- We need a floor for a free-standing purge cabinet that is rolled about in a clean room. It keeps dirt out and catches dropped screws. It need not be gastight.
- Datum: centre of the frame's underside, x across, y to the rear. The frame measures 697.6 x 627.6 mm outside.
- It meets four sills of 38.1 mm square steel tube, with centre lines at x ±329.7 and y ±294.7. On these lines their undersides have M4 rivet nuts, set in the bare steel: at x ±150 in the front and rear sills, and at y ±90 in the side ones.
- A foot plate, 125 mm square and 9.5 mm thick, is welded under each corner of the frame, flush with its outside.
- Castor forks swivel 17 mm below the frame, so stay within 15 mm of it.
- Load: one mains lead on an adhesive mount.
- The cabinet has a mass limit, so keep this part under 2 kg.
- Quantity: 30 a year.

Almost nothing rests on this floor, so its weight decides the material. The sheet covers 0.357 m². In 1.52 mm 5052 aluminium that is 0.357 x 1.52 x 2.68 = 1.5 kg; steel of that thickness would weigh 4.3 kg and miss the limit. It is laser cut and anodised, and stays flat because the sills support its edges.

The sheet measures 681.6 x 611.6 mm, 8 mm inside the frame all round, so it laps the sills by 30 mm. The foot plates lie at the same level, so each corner is notched by 122 mm. That leaves 5 mm beside each plate for its weld bead. The slits stay open, which a floor that need not seal allows.

Eight M4 screws enter the sills from below, two to each sill, on the centre lines. Their 5.3 mm holes give 0.65 mm each way for a welded frame. The anodising insulates, and a mains lead lies on this floor: with plain screws alone, a chafed lead could leave the sheet live. So the front left screw has an M4 toothed lock washer under its head. It bites through to the metal and bonds the sheet, through the screw and its rivet nut, to the earthed frame.

CAD program (OpenSCAD, mm):

```openscad
// Base pan. z = 0 is its underside; its top, at z = LIGHT, meets the frame's underside.

$fn = 96;

SHEET = 1.21;
LIGHT = 1.52;
TUBE = 38.1;
WIDE = 5.3;  // clearance where the sheet meets the welded frame
WIDTH = 700;
DEPTH = 630;
SIDE_X = WIDTH / 2;
FRAME_X = SIDE_X - SHEET;
FRAME_Y = DEPTH / 2 - SHEET;
POST_X = FRAME_X - TUBE / 2;
POST_Y = FRAME_Y - TUBE / 2;
FOOT_PLATE = 125;
PAN_INSET = 8;  // from the frame's outside
PAN_GAP = 5;  // from the foot plates
CORNERS = [[-1, -1], [1, -1], [-1, 1], [1, 1]];
PAN_SCREWS = [for (p = [[150, POST_Y], [POST_X, 90]], c = CORNERS) [c.x * p.x, c.y * p.y]];  // the first, at the front left, has a toothed washer that earths the sheet

x = FRAME_X - FOOT_PLATE - PAN_GAP;
y = FRAME_Y - FOOT_PLATE - PAN_GAP;
side = FRAME_X - PAN_INSET;
edge = FRAME_Y - PAN_INSET;
corner_r = 3;
eps = 0.01;

// Rounds the outer and inner corners of a profile.
module rounded(r) {
    offset(r = r) offset(r = -2 * r) offset(delta = r) children();
}

module outline() {
    rounded(corner_r) {
        square([2 * x, 2 * edge], center = true);
        square([2 * side, 2 * y], center = true);
    }
}

module drill(places, d, depth) {
    for (p = places)
        translate([p.x, p.y, -eps])
            cylinder(d = d, h = depth + 2 * eps);
}

difference() {
    linear_extrude(LIGHT) outline();
    drill(PAN_SCREWS, WIDE, LIGHT);
}
```
